This gear passes a small robot's motor torque to its front axle, and slips between two friction linings when a wheel jams.

Take z = 0 at the inboard friction face, in mm. The outboard friction face is at z 5. The linings are 26 across with a 16.3 hole. Behind the inboard one is a flange 26 across; outside the other, a plate and springs of at most 26, then a nut. All must stay clear of the rim. The gear turns on a 15.95 land when it slips.

Its mate is an acetal gear, 30 teeth, module 1.5, 20° pressure angle, from z −2.5 to 7.5, on an axis 45 away. The ratio is one to one.

Slip comes at 4.5 N m; speed is up to 530 rpm. The housing is sealed, the teeth greased. Two go into each robot, so 240 a year.

The linings would wear bare aluminium, and steel would add weight, so the gear is 6061 with a hard-anodised coat of 50 µm on teeth and friction faces. It is turned and bored from both sides, then hobbed.

A one-to-one ratio at 45 mm asks for 30 teeth of module 1.5, the same as the mate. The face is 10 mm wide, to cover the mate fully. At slip the teeth carry 4.5 N m / 22.5 mm = 200 N.

The middle is a web 5 mm thick, the distance between the friction faces. On both sides it lies in a recess of 35 mm, so the clutch parts of 26 mm nest inside the gear with 4.5 mm clear all round. Between recess and tooth roots, at 41.25 mm, the rim keeps 3.1 mm.

The bore is cut to 16.1 mm. The coat closes it by 0.05, which leaves 0.1 mm of play on the land for slipping.

CAD program (build123d, mm):

```python
"""Clutch gear. Hard-anodised, and hollow on both sides for the linings; z = 0 is the web's inboard face."""

import math
from build123d import *

SIDES = (1, -1)  # left, right
GEAR_MODULE, GEAR_TEETH, PRESSURE_ANGLE, BACKLASH, GEAR_Y, GEAR_W = 1.5, 30, 20, 0.1, 77, 10  # both gears alike
CLUTCH_Y = 76.5
CLUTCH_FLANGE = 2
LINING_T = 1
WEB_T = 5
WEB_Y = CLUTCH_Y + CLUTCH_FLANGE + LINING_T
CLUTCH_RECESS_D = 35
CLUTCH_BORE = 16.1


def rod(d, start, way, length):
    """A round boss or bore."""
    return Solid.make_cylinder(d / 2, length, Plane(start, z_dir=way))


def polar(radius, degrees):
    return Vector(radius, 0).rotate(Axis.Z, degrees)


UP = (0, 0, 1)
DOWN = (0, 0, -1)


def gear_section():
    """Involute teeth, the first on +X; each flank is drawn as one arc"""
    pitch, pressure = GEAR_MODULE * GEAR_TEETH / 2, math.radians(PRESSURE_ANGLE)
    base, root, tip = pitch * math.cos(pressure), pitch - 1.25 * GEAR_MODULE, pitch + GEAR_MODULE

    def flank(r, side):
        roll = math.acos(min(base / r, 1))
        half = (math.pi * GEAR_MODULE / 2 - BACKLASH) / (2 * pitch) + math.tan(pressure) - pressure - math.tan(roll) + roll
        return polar(r, side * math.degrees(half))

    with BuildSketch() as tooth:
        with BuildLine():
            for s in SIDES:
                ThreePointArc(flank(base, s), flank(pitch, s), flank(tip, s))
            ThreePointArc(flank(tip, -1), (tip, 0), flank(tip, 1))
            Polyline(flank(base, -1), (0, 0), flank(base, 1))
        make_face()
    with BuildSketch() as section:
        Circle(root)
        with PolarLocations(0, GEAR_TEETH):
            add(tooth.sketch)
    return section.sketch


with BuildPart() as gear:
    extrude(gear_section().moved(Location((0, 0, GEAR_Y - WEB_Y))), GEAR_W, dir=UP)
    add([rod(CLUTCH_RECESS_D, (0, 0, 0), DOWN, GEAR_W), rod(CLUTCH_RECESS_D, (0, 0, WEB_T), UP, GEAR_W)], mode=Mode.SUBTRACT)
    Hole(CLUTCH_BORE / 2)

result = gear.part
```
